One pinion design has to serve two joints of a robot arm, so we need 600 a year for 300 arms. It plugs into a motor's hollow shaft, a 1:10 taper that is 15 mm wide at the shaft's nose and 24.5 mm deep, with two flats 10 mm apart over its bottom 10 mm and an M5 thread beyond. Its teeth drive three gears of module 1 at once, 8 mm wide and starting 26 mm beyond the nose: 60 teeth at 39 mm from the axis in one joint, 44 teeth at 31 mm in the other. From 24 mm beyond the nose it must fit through a 24 mm bore. Peak torque is 19 N m in both directions at up to about 4000 rpm, in oil.

Both centre distances give the same answer: 18 teeth of module 1, just above the count at which a 20 degree tooth is undercut. The tip diameter of 20 mm passes the 24 mm bore.

At peak each of the three meshes carries 19/0.009/3 = 700 N on 8 mm of face. That is much for so small a tooth, so the steel is 16MnCr5, hobbed and case-hardened. The teeth are 10 mm long and overlap the gears by 1 mm at each end.

A ground taper shank centres the pinion and carries the torque. An M5 screw through its 5.5 mm bore draws it tight. The flats are 9.8 mm across, with 0.2 mm of play, so the taper seats first and they only back it up. For the same reason the 21 mm collar stands 1 mm clear of the shaft's nose. Between collar and teeth a 15 mm neck, just below the tooth roots, lets the hob run out.

The part in FreeCAD (millimetres):

```python
"""Input pinion."""

import math

import FreeCAD as App
import Part
from FreeCAD import Vector

LEAD_IN = 0.5
BACKLASH = 0.08
CLEARANCE = {3: 3.4, 4: 4.5, 5: 5.5, 6: 6.6, 8: 9, 10: 11}

# The motor's hollow shaft takes a shank with two flats; it is a taper, which the centre screw draws tight.
SHANK = 15
FLATS = 10
CENTRE_SCREW = 5
TAPER = 1 / 10

SHAFT_NOSE = 8
SHANK_LENGTH = 24
FLATS_LENGTH = 10
FLATS_PLAY = 0.2  # the flats only back up the grip of the taper, and stay clear so that it seats
CARRIER_DEPTH = 32
CRANK_MODULE = 1
INPUT_TEETH = 18
CRANK_WIDTH = 8


def polar(radius, degrees):
    return radius * math.cos(math.radians(degrees)), radius * math.sin(math.radians(degrees))


def turn(profile):
    """Revolves a (radius, height) profile about the z axis."""
    points = [Vector(r, 0, h) for r, h in profile]
    section = Part.Face(Part.makePolygon(points + points[:1]))
    return section.revolve(Vector(0, 0, 0), Vector(0, 0, 1), 360)


def gear_outline(module, teeth, backlash):
    """An involute spur gear of 20 degrees, with a tooth on the x axis."""
    pitch = module * teeth / 2
    base, tip, root = pitch * math.cos(math.radians(20)), pitch + module, pitch - 1.25 * module
    start = max(base, root)

    def involute(r):
        angle = math.acos(min(1, base / r))
        return math.tan(angle) - angle

    def flank(r, tooth, side):
        half = (math.pi * module - backlash) / (4 * pitch) + involute(pitch) - involute(r)
        return Vector(*polar(r, math.degrees(math.tau * tooth / teeth + side * half)), 0)

    edges = []
    for k in range(teeth):
        if start > root:
            edges.append(Part.LineSegment(flank(root, k, -1), flank(start, k, -1)).toShape())
        edges.append(Part.Arc(*(flank(r, k, -1) for r in (start, (start + tip) / 2, tip))).toShape())
        edges.append(Part.Arc(flank(tip, k, -1), flank(tip, k, 0), flank(tip, k, 1)).toShape())
        edges.append(Part.Arc(*(flank(r, k, 1) for r in (tip, (start + tip) / 2, start))).toShape())
        if start > root:
            edges.append(Part.LineSegment(flank(start, k, 1), flank(root, k, 1)).toShape())
        edges.append(Part.LineSegment(flank(root, k, 1), flank(root, k + 1, -1)).toShape())
    return Part.Face(Part.Wire(edges))


def teeth_between(module, teeth, low, high, backlash=BACKLASH):
    outline = gear_outline(module, teeth, backlash)
    return outline.translated(Vector(0, 0, low)).extrude(Vector(0, 0, high - low))


def flats(across, low, high):
    """Two flats on a shaft along z, square to x."""
    width = 12 - across / 2
    return [Part.makeBox(width, 24, high - low, Vector(x, -12, low)) for x in (across / 2, -12)]


INPUT_PINION_SPAN = (CARRIER_DEPTH - SHAFT_NOSE + 1, CARRIER_DEPTH - SHAFT_NOSE + CRANK_WIDTH + 3)
PINION_COLLAR, COLLAR_GAP = 21, 1  # the collar stays clear of the shaft's nose, so that the taper bears


def shank_radius(height):
    return (SHANK + TAPER * height) / 2


def shank_profile():
    r = shank_radius(LEAD_IN - SHANK_LENGTH)
    return [(r - LEAD_IN, -SHANK_LENGTH), (r, LEAD_IN - SHANK_LENGTH), (shank_radius(COLLAR_GAP), COLLAR_GAP)]


def pinion_hub(module, teeth, span):
    """The turned outline from the shank's end to the teeth: collar, and a neck into which the hob runs out."""
    neck = module * (teeth - 2.5) / 2 - 0.25
    collar = [(PINION_COLLAR / 2, COLLAR_GAP), (PINION_COLLAR / 2, 6), (neck, 6)]
    return [*shank_profile(), *collar, (neck, span[0])]


module = CRANK_MODULE
teeth = INPUT_TEETH
span = INPUT_PINION_SPAN
backlash = BACKLASH

gear = turn([(0, -SHANK_LENGTH), *pinion_hub(module, teeth, span), (0, span[0])])
gear = gear.fuse(teeth_between(module, teeth, *span, backlash)).removeSplitter()
for flat in flats(FLATS - FLATS_PLAY, -SHANK_LENGTH, FLATS_LENGTH - SHANK_LENGTH):
    gear = gear.cut(flat)
gear = gear.cut(Part.makeCylinder(CLEARANCE[CENTRE_SCREW] / 2, span[1] + SHANK_LENGTH, Vector(0, 0, -SHANK_LENGTH)))

result = gear.removeSplitter()
Part.show(result)
```
